The robot's torso is two plastic shells, front and rear, 2.8 mm thick, that meet at each flank with a 1.2 mm gap. I need the lower part of what closes that gap, lines up both edges and lets the rear shell come off for service. The front one stays put.

Datum: torso mid-plane x, seam plane y, floor z. Outside, the seam runs from (97, 177) with a 16 mm corner, through (125, 226) with a 30 mm corner, straight toward (71, 922). From the seam the shells lean inward, by 16 to 20 degrees on the flank and about 3 at the bottom. Another strip takes over at z 550, and an opening in the bottom reaches x 62.5. The rear shell has 3.4 mm holes 7 mm behind the seam, at z 250 and 400. Frame plates 1.5 mm thick end at x 109.9 (underside z 288) and x 92.8 (z 508). Expect 30 N leaning on the flank, and daily disinfectant. 300 a year, both flanks together.

The strip follows a seam that bends round the hip while its sides change angle all the way up. Printing in nylon powder gives that shape without a tool, and white PA12 can stay as it comes.

A lap 1.6 mm thick and 13 mm wide each way lies under both shells, with 0.1 mm left for adhesive at the front one. A 1.1 mm bead fills the gap, sunk 0.5 mm below the skin, so the shells' edges butt on it and line up.

Inside, a 2.4 mm web reaches 14 mm below the skin and stiffens the strip. It is notched over the two frame plates with 0.4 mm of play above and below, so the frame sets the strip's height and takes a lean on the flank.

Bosses of 9 mm behind the screw holes take M3 inserts, so the rear shell can come off often. They are repeated in front, which makes the strip symmetrical: one print serves both flanks.

CAD program (CadQuery, mm):

```python
"""Lower seam strip."""

import math
import cadquery as cq

X = (1, 0, 0)
Z = (0, 0, 1)
INSERT_L = {3: 5, 4: 8, 5: 9}  # heat-set inserts
LEAD_IN = 0.5
BOND = 0.1
THIN_T = 1.5
SEAM = (97, 177, 16), (125, 226, 30), (71, 922, 34)
FACE = (91, 182, 14), (95, 230, 120), (63, 892, 16)
BELLY_Y, CHEST_Y = -84, -56  # depths
TORSO_WALL = 2.8
TORSO_SEAM = 1.2
BEVEL_LEAN = 20
HEM_OPENING = (125, 66, 10)
STRIP_LAP, STRIP_T, STRIP_WEB, STRIP_SPLIT, STRIP_PLAY, BEAD_SUNK = 13, 1.6, (2.4, 14), 550, 0.2, 0.5  # web: thickness, depth under the skin; inside the seam
SEAM_SCREW_Y, SEAM_SCREW_Z, SEAM_BOSS_D = 7, (250, 400, 650, 860), 9
RIB_Z = (288, 508, 795)
RIB_GAP = 7.5


def slope(degrees):
    return math.tan(math.radians(degrees))


def symmetric(half, inset=0):
    """A closed wire through (x, y, corner radius) and their mirror images."""
    points = [(x, y) for x, y, _ in half] + [(-x, y) for x, y, _ in half[::-1]]
    face = cq.Face.makeFromWires(cq.Wire.makePolygon([cq.Vector(x, y, 0) for x, y in points], close=True))
    for _, y, r in half:
        corners = [v for v in face.Vertices() if abs(v.Center().y - y) < 1e-6]
        face = face.fillet2D(r, corners)
    wire = face.outerWire()
    return wire.offset2D(-inset, "arc")[0] if inset else wire


LEAN = math.degrees(math.atan2(CHEST_Y - BELLY_Y, FACE[2][1] - FACE[0][1]))
FACE_OUT = (0, -1, slope(LEAN))
FACE_PLANE = cq.Plane((0, BELLY_Y, FACE[0][1]), X, FACE_OUT)
SEAM_PLANE = cq.Plane.named("XZ")


def torso_outline(half, inset):
    """Drawn in so far that the wall is even: least at the square hem, most at the sloping shoulder."""
    across = inset / math.cos(math.radians(BEVEL_LEAN))
    return symmetric(half, across).translate(cq.Vector(0, inset - across, 0))


def torso_walls(inset):
    seam = torso_outline(SEAM, inset).moved(SEAM_PLANE.location)
    face = torso_outline([(x, z - FACE[0][1], r) for x, z, r in FACE], inset)
    face = face.moved(FACE_PLANE.location * cq.Location(cq.Vector(0, 0, 1)))
    return cq.Solid.makeLoft([seam, face], True)


def on_flank(z):
    """A place on the outside of a shell, beside its seam."""
    skin = torso_walls(0)
    ray = cq.Edge.makeLine(cq.Vector(0, -SEAM_SCREW_Y, z), cq.Vector(2 * SEAM[1][0], -SEAM_SCREW_Y, z))
    hit = max(ray.intersect(skin).Vertices(), key=lambda v: v.Center().x)
    flank = min(skin.Faces(), key=lambda f: f.distance(hit))
    spot = hit.Center()
    normal = flank.normalAt(spot)
    return cq.Plane(spot, normal.cross(cq.Vector(Z)), normal)


def seam_strip(low, high, inboard):
    """Laps under both shells, whose edges butt on its bead; its web is notched onto the ribs' tips. Alike front and back, it serves either side."""
    web_t, web_depth = STRIP_WEB
    seats = [cq.Workplane(on_flank(z)).workplane(offset=-TORSO_WALL) for z in SEAM_SCREW_Z if low < z < high]

    piece = cq.Workplane(obj=torso_walls(TORSO_WALL + BOND)).cut(
        cq.Workplane(obj=torso_walls(TORSO_WALL + BOND + STRIP_T))
    )
    for outer, inner, width in (BEAD_SUNK, TORSO_WALL + STRIP_T, TORSO_SEAM - BOND), (TORSO_WALL + STRIP_T, web_depth, web_t):
        piece = piece.union(
            cq.Workplane("XZ")
            .add(torso_outline(SEAM, outer).moved(SEAM_PLANE.location))
            .add(torso_outline(SEAM, inner).moved(SEAM_PLANE.location))
            .toPending()
            .extrude(width / 2)
        )
    piece = piece.intersect(
        cq.Workplane()
        .box(SEAM[1][0], STRIP_LAP, high - low, centered=False)
        .translate((inboard, -STRIP_LAP, low))
    )

    for seat in seats:
        piece = piece.union(
            seat.workplane(offset=-STRIP_T / 2).circle(SEAM_BOSS_D / 2).extrude(-(INSERT_L[3] + 2))
        )
    for seat in seats:
        piece = piece.cut(seat.workplane(offset=-LEAD_IN).circle(4 / 2).extrude(6, both=True))

    for z in RIB_Z:
        piece = piece.cut(
            cq.Workplane()
            .box(web_depth, 2 * web_t, THIN_T + 4 * STRIP_PLAY)
            .translate((rib_tip(z) + STRIP_PLAY - web_depth / 2, 0, z + THIN_T / 2))
        )
    return piece.mirror("XZ", union=True)


def make_lower_seam_strip():
    return seam_strip(SEAM[0][1], STRIP_SPLIT - STRIP_PLAY, HEM_OPENING[0] / 2 + 1)


def rib_tip(z):
    (hip_x, hip_z, _), (top_x, top_z, _) = SEAM[1:]
    return hip_x + (top_x - hip_x) * (z - hip_z) / (top_z - hip_z) - TORSO_WALL - RIB_GAP


result = make_lower_seam_strip()
```
